Pinion for the axle drive of a 1:10 radio-controlled truck, two per truck, 10,000 a year. It turns a crown gear at right angles and slows the shaft 2.92 to 1.

All distances run along the pinion's axis from the crown's axis, where both pitch cones meet. The crown has 38 straight teeth, module 0.9, 25° pressure angle, 5 mm face. Two ball bearings 5 x 10 x 4 sit at 18.9 to 22.9 and at 28.7 to 32.7; their inner rings are 6.6 mm across. A drive cup with a 5 mm bore, 7.5 deep, begins at 32.8, and its M3 set screw bears 3.9 mm further on.

Peak torque is 0.49 N m, at up to 6,500 rpm, in a greased housing. Shock loads are common, since drivers reverse at speed.

38 / 2.92 gives 13 teeth. At their mean radius of 5.0 mm they carry 0.49 / 0.005 = 98 N, and so small a pinion meets each tooth nearly three times as often as the crown does. I take 42CrMo4, hardened.

Teeth and shaft are one piece, because a 5 mm bore would leave little metal under the tooth roots. Cutting bevel teeth on 10,000 small shafts is slow, so the part is metal injection moulded, with only the journal ground afterwards, to 4.99 mm. Torsion in its full round section is 16 x 490 / (π x 4.99³) = 20 MPa.

Behind the teeth a 6.6 mm shoulder bears on the first bearing's inner ring and nothing else. The shaft ends at 40.0, short of the cup's floor. A flat from 34.3 onward, 2 mm from the axis, takes the set screw. A tapered 2.4 mm hole runs in from the toothed end, so that the thick head is closer in section to the shaft and sinters more evenly.

CAD program (build123d, mm):

```python
"""Bevel pinion."""

from math import acos, atan2, cos, degrees, hypot, pi, radians, sin, tan
from build123d import *

DRAFT = 0.7
BEVEL_MODULE, CROWN_TEETH, BEVEL_TEETH, BEVEL_FACE = 0.9, 38, 13, 5
SHAFT_D, SHAFT_FLAT = 4.99, 2
NOSE_SEATS, NOSE_END = (18.9, 28.7), 32.7
CUP_HUB = 7.5
INPUT_X = NOSE_END + 0.1
CUT = Mode.SUBTRACT


def polar(r, angle, centre=(0, 0)):
    return centre[0] + r * cos(radians(angle)), centre[1] + r * sin(radians(angle))


def outline(points, r=0, plane=Plane.XY):
    with BuildSketch(plane) as sketch:
        Polygon(*[p[:2] for p in points], align=None)
        for p in points:
            if radius := p[2] if len(p) > 2 else r:
                fillet(sketch.vertices().sort_by_distance((*p[:2], 0))[0], radius)
    return sketch.sketch


def spin(profile, mode=Mode.ADD, at=Location()):
    """Revolves (radius, height) points about the z axis of at."""
    plane = Plane(at)
    revolve(outline(profile, plane=Plane(plane.origin, plane.x_dir, -plane.y_dir)), Axis(plane.origin, plane.z_dir), mode=mode)


def boss(centre, d, z0, z1, mode=Mode.ADD, angle=DRAFT):
    """A round boss, or a cored hole, d across at z0 and narrowing toward z1."""
    spin([(0, z0), (d / 2, z0), (d / 2 - abs(z1 - z0) * tan(radians(angle)), z1), (0, z1)], mode, Pos(*centre))


def block(x0, x1, y0, y1, z0, z1, mode=Mode.ADD):
    add(Solid.make_box(abs(x1 - x0), abs(y1 - y0), abs(z1 - z0), Plane((min(x0, x1), min(y0, y1), min(z0, z1)))), mode=mode)


def tooth_gap(module, teeth, pressure, addendum, dedendum, backlash):
    """The space between two involute teeth, about the x axis."""
    pitch = module * teeth / 2
    base, root, tip = pitch * cos(radians(pressure)), pitch - dedendum * module, pitch + (addendum + 0.15) * module
    involute = lambda r: tan(a := acos(min(base / r, 1))) - a
    half = lambda r: degrees((pi * module / 4 + backlash / 2) / pitch + involute(r) - involute(pitch))
    low = max(base, root + 0.1 * module)
    flank = [polar(r, half(r)) for r in (low, (low + tip) / 2, tip)]
    other = [(x, -y) for x, y in flank]
    floor, out = polar(root, half(root) - 2 / teeth), (tip + module, flank[2][1])
    with BuildSketch() as gap:
        with BuildLine():
            ThreePointArc(*flank)
            Polyline(flank[2], out, (out[0], -out[1]), other[2])
            ThreePointArc(*other)
            Polyline(other[0], (floor[0], -floor[1]), floor, flank[0])
        make_face()
    return gap.sketch


def bevel_rim(module, teeth, mate, face):
    """Corners of a bevel gear's toothed rim, the cone's apex at the origin: inner root, inner tip, outer tip, outer root."""
    angle, cone = atan2(teeth, mate), module * hypot(teeth, mate) / 2
    point = lambda f, h: (f * (cone * sin(angle) + h * module * cos(angle)), f * (cone * cos(angle) - h * module * sin(angle)))
    inner = 1 - face / cone
    return [point(inner, -1.2), point(inner, 0.85), point(1, 0.85), point(1, -1.2)]


def cut_bevel_teeth(module, teeth, mate, face, turn=0):
    """Straight bevel teeth of 25 degrees, drawn on the back cone and run toward the apex."""
    angle, cone = atan2(teeth, mate), module * hypot(teeth, mate) / 2
    back = Plane((0, 0, cone / cos(angle)), (cos(angle), 0, -sin(angle)), (sin(angle), 0, cos(angle)))
    gap = tooth_gap(module, teeth / cos(angle), 25, 0.85, 1.1, 0.14).face().outer_wire().moved(back.location)
    ends = [gap.scale(f, about=(0, 0, 0)) for f in (0.9 - face / cone, 1.18)]
    cutter = Solid.make_loft(ends, ruled=True)
    with PolarLocations(0, teeth, turn):
        add(cutter, mode=CUT)


stock = 0
module = BEVEL_MODULE
teeth = BEVEL_TEETH
mate = CROWN_TEETH
face = BEVEL_FACE
back = NOSE_SEATS[0]
hub_r = 3.3
cup_start = INPUT_X
turn = 180 / BEVEL_TEETH
stock = stock

rim, end, r = bevel_rim(module, teeth, mate, face), cup_start + CUP_HUB - 0.3, SHAFT_D / 2 + stock
with BuildPart() as gear:
    spin([(0, rim[0][1]), *rim, (hub_r, back - 0.4), (hub_r, back), (r, back), (r, end - 0.4), (r - 0.4, end), (0, end)])
    cut_bevel_teeth(module, teeth, mate, face, turn)
    boss((0, 0), 2.4, rim[0][1], back + 1, CUT, 2)
    block(SHAFT_FLAT, 5, -5, 5, cup_start + 1.5, end, CUT)

result = gear.part
```
